Each front hard drive in a 1U server rides on a removable plate, which is lifted out by hand so that the drive can be screwed on from below. Millimetres from the plate's middle, x along the drive.
- Four M3 posts at x ±78.5, y ±39.5, their tops 5 above the floor. Their screws must be reachable with a drive fitted.
- 3.5-inch drive: 147 x 101.6. 6-32 threads below, in rows 95.25 apart; the first pair is 41.3 from one end, the others 44.45 and 76.2 further on.
- Or a 2.5-inch drive: four M3 threads, 76.6 x 61.72.
- Room across: y -53.7 (fan wall) to 54.8 (mainboard).
- Load 7.5 N; fan air passes over it.
- Two in each case, 6,000 a year.

The posts set the length. Their screws at x ±78.5 lie just outside a 147 long drive, the tighter pair with 0.8 between screw head and drive. The plate is 169 x 105. Its screws are countersunk.

It is 1.0 galvanised steel. Lips folded down along both long edges stiffen it. They hang 4.5 below the plate's underside and so clear the floor by 0.5. The heads of the drive's screws have the 5 under the plate.

The 3.5-inch drive is held in six slots, 3.8 wide, which run out through the bends, so either pair spacing fits. The smaller drive gets four 3.4 holes. Two finger holes of 29 let a hand lift the empty plate. The ends are waisted by notches 20 deep.

At 6,000 a year a progressive die pays: it pierces, countersinks and blanks. The lips are then folded on a brake.

CAD program (CadQuery, mm):

```python
"""Drive plate."""

import cadquery as cq

T, R = 1, 1  # sheet and inside bend radius
CLEAR, CSK_D, CSK_HOLE = 3.4, 4.7, 3.3
CUT_Y = T + R + 0.5
PLATE_L = 169
PLATE_W = 105
PLATE_LIP = 5.5
WAIST_X, WAIST_IN, WAIST_OUT = 64.5, 21.5, 36
FINGER_D, FINGER_PITCH = 29, 58
PLATE_HOLES = (157, 79)
SMALL_HOLES, SMALL_X = (76.6, 61.72), -18.2  # 2.5-inch drive, M3
LARGE_X, LARGE_W, LARGE_SLOT = [-30.4 + x for x in (0, 44.45, 76.2)], 95.25, 3.8  # 3.5-inch drive, 6-32


def block(width, height, radius):
    """Block that stands on the lips' lower edge, with its long top edges rounded."""
    return (
        cq.Workplane("XY", origin=(0, 0, T - PLATE_LIP))
        .box(PLATE_L, width, height, centered=(True, True, False))
        .edges("|X and >Z")
        .fillet(radius)
    )


waist = (
    cq.Workplane("XY")
    .polyline([(WAIST_X, -WAIST_IN), (PLATE_L / 2, -WAIST_OUT), (PLATE_L / 2, WAIST_OUT), (WAIST_X, WAIST_IN)])
    .close()
    .extrude(T)
)

plate = (
    block(PLATE_W, PLATE_LIP, R + T)
    .cut(block(PLATE_W - 2 * T, PLATE_LIP - T, R))
    .cut(waist)
    .cut(waist.mirror("YZ"))
)

top = cq.Workplane("XY", origin=(0, 0, T))
plate = (
    plate.copyWorkplane(top)
    .rarray(FINGER_PITCH, 1, 2, 1)
    .hole(FINGER_D)
    .copyWorkplane(cq.Workplane("XY", origin=(SMALL_X, 0, T)))
    .rarray(*SMALL_HOLES, 2, 2)
    .hole(CLEAR)
    # open slots for the 3.5-inch drive
    .copyWorkplane(top)
    .pushPoints([(x, s * (LARGE_W + 10) / 2) for x in LARGE_X for s in (-1, 1)])
    .slot2D(10 + LARGE_SLOT, LARGE_SLOT, 90)
    .cutBlind(-CUT_Y)
    .copyWorkplane(top)
    .rarray(*PLATE_HOLES, 2, 2)
    .cskHole(CSK_HOLE, CSK_D, 90)
)

result = plate
```
